A camera reads codes on the floor through the belly of a mobile robot, and it needs a support. The datum is the camera's axis, with heights above the floor.

- The base plate's top is at 34.5. It has a 72 mm opening round the axis and M5 threads at 18 along and 58 across, four in all.
- The camera is 54 square and weighs 0.15 kg. It stands on 8 mm spacers on a face 85 high, with four M3 screws in a 44 mm square.
- Its ring lamp shines down past the lens and needs a clear circle of 42.
- A lift shaft crosses 38 ahead of the axis, and swinging arms and their pins begin 69 to the left and 67.6 to the right.

The picture must not shake while the robot drives. 300 a year.

A bridge over the opening holds the camera from both sides, so it can't nod as it would on a single arm. One strip of 3 mm S235 with four bends does it, laser-cut with its holes and zinc plated.

The strip is 62 wide, which covers the camera's 54 and keeps 7 mm from the lift shaft ahead. The legs stand 41 to each side, outside the 72 mm opening, and the feet end at 66, short of the swinging arms. The top face is at 85.

The top has a 42 mm hole for lens and lamp and four 3.4 mm holes round it. They lie 22 from the middle each way, on flat metal well inside the bends. Each foot has two 5.5 mm holes, 36 apart, so it sits flat and can't twist. For 0.15 kg the sheet is far stronger than needed; it is this thick for stiffness.

The model, in FreeCAD:

```python
"""Camera bridge."""

import FreeCAD as App
import Part
from FreeCAD import Vector

SHEET = 3.04
PLATE = 9.53
CLEARANCE = 25
BED = CLEARANCE + PLATE
LAMP_PITCH = 44
LAMP_HOLE = 42
BRIDGE_TOP = 85
SIDES = (-1, 1)  # left and right, or front and rear


def grid(dx, dy):
    return [(i * dx, k * dy) for i in SIDES for k in SIDES]


CLEAR = {3: 3.4, 4: 4.5, 5: 5.5, 6: 6.6, 8: 9, 10: 11}  # ISO 273, medium


def drill(x, y, z, d):
    """A cutter through the sheet whose upper face is at z."""
    return Part.makeCylinder(d / 2, SHEET + 2, Vector(x, y, z - SHEET - 1))


def clear(points, z, d):
    return [drill(x, y, z, CLEAR[d]) for x, y in points]


def bend_edges(shape, levels):
    """The edges along y at these heights, without those at the ends of the feet."""
    return [e for e in shape.Edges
            if e.BoundBox.YLength > 1
            and abs(e.CenterOfMass.x) < 60
            and any(abs(e.CenterOfMass.z - z) < 0.01 for z in levels)]


def bracket(width):
    """A bent strip: the inner radius is one thickness."""
    inside = 41 - SHEET / 2
    outside = 41 + SHEET / 2
    outline = [
        (-66, BED),
        (-inside, BED),
        (-inside, BRIDGE_TOP - SHEET),
        (inside, BRIDGE_TOP - SHEET),
        (inside, BED),
        (66, BED),
        (66, BED + SHEET),
        (outside, BED + SHEET),
        (outside, BRIDGE_TOP),
        (-outside, BRIDGE_TOP),
        (-outside, BED + SHEET),
        (-66, BED + SHEET),
    ]
    points = [Vector(x, -width / 2, z) for x, z in outline]
    strip = Part.Face(Part.makePolygon(points + points[:1])).extrude(Vector(0, width, 0))
    strip = strip.makeFillet(SHEET, bend_edges(strip, (BED + SHEET, BRIDGE_TOP - SHEET)))
    return strip.makeFillet(2 * SHEET, bend_edges(strip, (BED, BRIDGE_TOP)))


BRIDGE_FEET = grid(18, 58)
LAMP_SCREWS = grid(LAMP_PITCH / 2, LAMP_PITCH / 2)

holes = clear([(y, x) for x, y in BRIDGE_FEET], BED + SHEET, 5)
holes += clear(LAMP_SCREWS, BRIDGE_TOP, 3)
holes.append(drill(0, 0, BRIDGE_TOP, LAMP_HOLE))

result = bracket(62).cut(holes)
Part.show(result)
```
